A small outdoor measuring robot hangs from one straight overhead track, and this is the track. Measured from its left end, two portals hold its front face at 282.5 and 1,217.5 mm with M5 screws. Two end stops stand on top at 130.5 and 1,462.5 mm, and a charging post hangs below at 12.5 mm; each is held by one M5 screw whose head lies inside the track and must be reached with a key. Two wheels run on top, each with a 5.8 mm wide guide flange that reaches 5.1 mm below the running surface and a 10 mm wide tyre directly behind it. A roller runs underneath with a flange of the same width, 2.5 mm deep. Steel flags must fit anywhere along the back. The robot weighs 50 N, and its track should sag less than 1 mm. Hands can reach both ends. Ten are needed a year.

The track needs a groove above and below for the flanges, and fixings along its front and back. A stock 25 mm T-slot profile in 6063 has all four, so nothing is machined along its length. Its 6.2 mm slot gives the 5.8 mm flange 0.4 mm of play.

With a second moment of about 18,000 mm⁴, 50 N midway between the portals gives 50 x 935³ / (48 x 70,000 x 18,000) = 0.7 mm of sag.

It is sawn to 1,500 mm, which leaves 37.5 mm beyond the right stop's centre and puts the charging post flush with the left end. Three 5.5 mm holes run right through, top to bottom, at 12.5, 130.5 and 1,462.5 mm. They let a hexagon key reach the screw heads in the slots. The outer edges of both ends are chamfered 0.3 mm for the hands.

The model, in build123d:

```python
"""Rail, drawn standing on its left end: z runs along it from there, and x points to its top.

RAIL_START, RAIL_END, STOP_X and DOCK_X count along the track from a zero 950 mm from its left end.
"""

from collections import namedtuple
from build123d import *

UP = (0, 0, 1)
RIGHT = (1, 0, 0)
ON_BASE = (Align.CENTER, Align.CENTER, Align.MIN)
EDGE_BREAK = 0.3
CLEAR = {2.5: 2.7, 3: 3.4, 4: 4.5, 5: 5.5}
Profile = namedtuple("Profile", "size slot lip room straight deep core corner")
P25 = Profile(25, 6.2, 1.6, 13, 4.6, 7.5, 4.2, 1.5)
P15 = Profile(15, 3.4, 1.1, 5.7, 3.6, 4.7, 2.5, 1)
CORE_TAP = {5: 18, 3: 13}  # thread depth in the core
HALF = P25.size / 2
RAIL_L, RAIL_END = 1500, 550
RAIL_START = RAIL_END - RAIL_L
STOP_X = (-819.5, 512.5)
DOCK_X = RAIL_START + HALF


def facing(origin, way, along=None):
    """A location whose z points along way."""
    return Location(Plane(origin, x_dir=along or (RIGHT if abs(way[0]) < 0.5 else UP), z_dir=way))


def rounded_outline(points):
    """A sketch through corners given as x, y, radius."""
    with BuildSketch() as outline:
        Polygon(*[(x, y) for x, y, _ in points], align=None)
        for x, y, radius in points:
            if radius:
                fillet(outline.vertices().sort_by_distance((x, y, 0))[0], radius)
    return outline.sketch


def profile_corners(p):
    """The outline of a T-slot profile: x, y, radius."""
    h, floor = p.size / 2, p.room / 2 - (p.deep - p.straight)
    flank = [(h, p.slot / 2), (h - p.lip, p.slot / 2), (h - p.lip, p.room / 2), (h - p.straight, p.room / 2), (h - p.deep, floor)]
    side = [(x, -y, 0) for x, y in flank] + [(x, y, 0) for x, y in flank[::-1]] + [(h, h, p.corner)]
    return [(c * x - s * y, s * x + c * y, radius) for c, s in ((1, 0), (0, 1), (-1, 0), (0, -1)) for x, y, radius in side]


def profile_section(p):
    outline = rounded_outline(profile_corners(p))
    with BuildSketch() as section:
        add(outline)
        Circle(p.core / 2, mode=Mode.SUBTRACT)
    return section.sketch


Bar = namedtuple("Bar", "profile length holes taps")
RAIL = Bar(P25, RAIL_L, [(x - RAIL_START, RIGHT, 5, 0) for x in (DOCK_X, *STOP_X)], [])  # the key's way to the screws in its slots


def profile_bar(bar):
    p = bar.profile
    thread = 3 if p is P15 else 5
    with BuildPart() as part:
        extrude(profile_section(p), amount=bar.length, dir=UP)
        for z, side, screw, well in bar.holes:
            with Locations(facing(Vector(side) * p.size / 2 + Vector(0, 0, z), side)):
                Hole(CLEAR[screw] / 2, p.size)
                if well:
                    Hole(well / 2, p.deep)
        for end in bar.taps:
            with Locations(facing((0, 0, bar.length * (end == UP)), end)):
                Hole(thread / 2, CORE_TAP[thread])
    return part.part


bar = RAIL

p, plain = bar.profile, profile_bar(bar)
with BuildPart() as part:
    Box(p.size, p.size, bar.length, align=ON_BASE)
    chamfer(part.edges().filter_by(Plane.XY), EDGE_BREAK)
    add(plain, mode=Mode.INTERSECT)

result = part.part
```
